- Closes the filler neck of a chiller's coolant reservoir. The user opens it by hand, standing, and the reservoir must breathe as its level changes.
- Datum: the neck's top rim, z up.
- Neck: thread M45 x 3 over the top 9 mm; the sealing rim is 1 mm wide, between 40 and 42 mm diameter.
- Seal: a flat rubber ring, 45.1 x 34 x 2 mm, carried in the cap and squeezed to 1.6 mm.
- The neck stands in a round drip well, 77 mm wide at its floor (z = -15.9) and 80 mm at its edge (z = 4.1). Fingers must find a grip there. Above it is open.
- No pressure; hand torque only.
- Water with ethylene glycol, -20 to +40 °C.
- 1,500 a year.

Grip decides the outside. Round a 52 mm cap the well leaves only 12.5 to 14 mm, which is tight for fingers. The body therefore ends level with the well's edge, and a rib 6 mm high stands above it, to be turned between thumb and finger. Its arched top runs down to the cap at both ends. Twenty-four shallow flutes help on the side.

The bore is 10.5 mm deep. With the ring squeezed to 1.6 mm, 8.9 mm remain for the thread: nearly three turns of 3 mm pitch.

A 1.5 mm vent lets air in and out. It sits 4 mm off centre, beside the rib and inside the sealing ring, so it opens straight into the neck.

Polypropylene withstands glycol and moulds well. It must be an impact copolymer: homopolymer turns brittle near 0 °C, and the coolant can be at -20 °C. The top is 2.5 mm thick and the rib 2.2 mm; the side is 3.5 mm, about 2.7 mm at the flutes. The side has 1° of draft and the rib 2°. Flutes, rib and vent all lie along the mould's opening, so they need no slides. The thread is an undercut and needs a core that unscrews; at 1,500 a year a loose one, turned out by hand, will do.

The model, in build123d:

```python
"""Cap. Its open rim lies on z = 0, 8.9 mm below the neck's top rim when the cap is shut; z up."""

from build123d import *

Y = Vector(0, 1, 0)
UP = (Align.CENTER, Align.CENTER, Align.MIN)
CLEAR = 5
CAP_D = 52
CAP_RIB = 6
CAP_RIB_R = 40
CAP_H = 13
CAP_WALL = 2.5
VENT_D, VENT_AT = 1.5, (0, 4, CAP_H - CAP_WALL)  # the reservoir breathes beside the rib
NECK_D = 45


def at(point, way, across=None):
    """A place at point whose z axis points along way."""
    return Plane(origin=point, x_dir=across, z_dir=way).location


def pierce(seats, d=CLEAR, reach=5):
    with Locations(*seats):
        Cylinder(d / 2, 2 * reach, mode=Mode.SUBTRACT)


with BuildPart() as cap:
    with BuildSketch():
        Circle(CAP_D / 2)
        with PolarLocations(CAP_D / 2 + 1.2, 24):  # flutes for the fingers
            Circle(2, mode=Mode.SUBTRACT)
    extrude(amount=CAP_H, taper=1)
    with BuildSketch(Plane.XY.offset(CAP_H)):
        Rectangle(CAP_D, 2.2)
    rib = extrude(amount=CAP_RIB + 1, taper=2, mode=Mode.PRIVATE)
    with Locations(at((0, 0, CAP_H + CAP_RIB - CAP_RIB_R), Y)):
        arch = Cylinder(CAP_RIB_R, CAP_D, mode=Mode.PRIVATE)
    add(rib & arch)
    Cylinder(NECK_D / 2, CAP_H - CAP_WALL, align=UP, mode=Mode.SUBTRACT)  # M45 x 3
    pierce([Pos(VENT_AT)], VENT_D, CAP_WALL)

result = cap.part
```
